This piece carries a sampling needle up and down a fixed square bar. Datum: the bar's centre, needle at x = −18.

The bar is 6 × 6 mm, anodised aluminium, with 154 mm clear between end stops; we need at least 120 mm of stroke. A fixed plate faces you at y = −5.5. The drive belt, 6 mm wide with 2 mm tooth pitch, runs vertically with its toothed side at x = 11 and must be gripped there without extra parts. The needle sits in a collar with a 10 mm shank, inserted from below and held by an M3 set screw, which threads into the shank 4 mm above the collar's shoulder and stands 2.5 mm out of it. A cover wall between x = −9 and −7 has a 6.6 mm slot that you reach through. At the top of the stroke a thin blade must enter the 3 mm slot of an optical sensor at (4.5, 8.1) from below and darken it; the slot lies 2.5 to 10 mm below the upper end stop.

The needle can stall at 27 N. It should run dry. 100 a year.

Bearing, belt grip, needle holder and sensor blade can all be one print in PA12, which slides dry on the anodised bar and needs no mould.

Needle and belt pull 29 mm apart, so the slider tries to tilt. A 32 mm long body holds this with 27 × 29/32 = 24 N at each end. At a friction of 0.2 that costs about 10 N, so it does not jam, and 122 mm of stroke remains. The square bore is 6.2 mm, with walls of 2 to 2.4 mm. A print holds only about ±0.2 mm, so a bore printed at 6.2 mm could come out at 6.0 mm and seize on the bar: it is printed at 5.9 mm, comes out at 6.1 mm at most, and is broached to 6.2 mm. The side next to the fixed plate clears it by 0.4 mm.

The belt slips sideways into a 0.7 mm slot, where four of its teeth lock in grooves. A 5.6 mm neck passes the cover's slot with 0.5 mm each side and carries a 17 mm ring, bored 10.2 mm for the collar, with a side hole for the set screw. Printed at 10.2 and 3.2 mm, these holes could come out at 10.0 and 3.0 mm, too tight for the 10 mm shank and the M3 screw, so they are printed at 9.9 and 2.9 mm and drilled out to 10.2 and 3.2 mm. The sensor blade is 1.4 mm thick. Bare white PA12 of that thickness lets infrared through and may not darken the sensor, so one side of the blade is covered with 0.1 mm aluminium tape before the slider goes in, which leaves 0.7 mm to the sensor on that side. The model below shows the finished slider without its tape; with STOCK set to 0.3 it gives the shape to print.

CAD program (OpenSCAD, mm):

```openscad
// Slider, drawn at the top of its stroke: the bar's centre is at x = -88, y = 0, and the upper end stop at z = 337.

$fn = 96;

BELT_PITCH = 2;
BELT_W = 6;
BELT_T = 0.6;
TOOTH_W = 1.2;
TOOTH_H = 0.75;
ARM = 106;
ARM_Z = 337;
FIN_X = -97;
FIN_SLOT = 6.6;
BAR_X = -88;
BAR = 6;
SPINE_Y = -10.5;
SPINE_T = 5;
LIFT_RUN_X = -77;
LIFT_HOME = [-83.5, 8.1];
SLIDER_Z = 305;
HOLDER_D = 17;
HOLDER_Z = 313;
HOLDER_H = 8;
COLLAR_SHANK = 10;
STOCK = 0;  // 0 draws the finished slider; 0.3 draws the print, whose bore is then broached and whose holes are drilled

HOLDER_MID = HOLDER_Z + HOLDER_H / 2;
HOLDER_TOP = HOLDER_Z + HOLDER_H;
BORE = BAR + 0.2 - STOCK;

front = BAR_X - 5.5;
rear = LIFT_RUN_X - BELT_T - 0.1;
half = -SPINE_Y - SPINE_T - 0.4;
eps = 0.01;

// Points on an arc about centre c, from angle a to angle b.
function arc(c, r, a, b, steps = 24) =
    [for (i = [0:steps]) let (t = a + (b - a) * i / steps) c + r * [cos(t), sin(t)]];

// A block between two values on each axis.
module slab(x, y, z) {
    translate([x[0], y[0], z[0]])
        cube([x[1] - x[0], y[1] - y[0], z[1] - z[0]]);
}

// A block with rounded upright edges.
module oblong(x, y, z, r) {
    translate([x[0], y[0], z[0]])
        linear_extrude(z[1] - z[0])
            offset(r = r) offset(delta = -r)
                square([x[1] - x[0], y[1] - y[0]]);
}

// The fin between the bar's sleeve and the holder, drawn in x, z.
module fin() {
    edge = FIN_X - 1;
    slope = atan2(2, 4);
    rotate([90, 0, 0])
        linear_extrude(FIN_SLOT - 1, center = true)
            polygon(concat(
                [[front + 1, HOLDER_Z], [front + 1, ARM_Z - 1]],
                arc([edge + 1, ARM_Z - 2], 1, 90, 180),
                arc([edge - 3, HOLDER_TOP + 4 + 3 * tan(slope / 2)], 3, 0, -slope),
                [[FIN_X - 3, HOLDER_TOP], [FIN_X - 3, HOLDER_Z]]
            ));
}

difference() {
    union() {
        oblong([front, BAR_X + 5.5], [-half, half], [SLIDER_Z, ARM_Z], 1);
        slab([BAR_X, LIFT_RUN_X + 3], [-half, BELT_W / 2 + 0.5], [HOLDER_Z, HOLDER_TOP]);
        fin();
        translate([-ARM, 0, HOLDER_Z])
            cylinder(d = HOLDER_D, h = HOLDER_H);
        // home flag; aluminium tape on one side keeps infrared from passing
        slab([LIFT_HOME[0] - 0.7, LIFT_HOME[0] + 0.7], [half - 1, LIFT_HOME[1] + 2], [HOLDER_TOP, ARM_Z - 5]);
    }

    slab([rear, LIFT_RUN_X], [-BELT_W / 2, half], [HOLDER_Z - eps, HOLDER_TOP + eps]);
    // the belt's teeth lock in these
    for (k = [-2:1])
        translate([LIFT_RUN_X + TOOTH_H - TOOTH_W / 2, -BELT_W / 2, HOLDER_MID + (k + 0.5) * BELT_PITCH])
            rotate([-90, 0, 0])
                cylinder(d = TOOTH_W, h = 2 * half);

    slab([BAR_X - BORE / 2, BAR_X + BORE / 2], [-BORE / 2, BORE / 2], [SLIDER_Z - eps, ARM_Z + eps]);
    translate([-ARM, 0, HOLDER_Z - eps])
        cylinder(d = COLLAR_SHANK + 0.2 - STOCK, h = HOLDER_H + 2 * eps);
    translate([-ARM, 0, HOLDER_MID])
        rotate([-90, 0, 0])
            cylinder(d = 3.2 - STOCK, h = HOLDER_D);
}
```
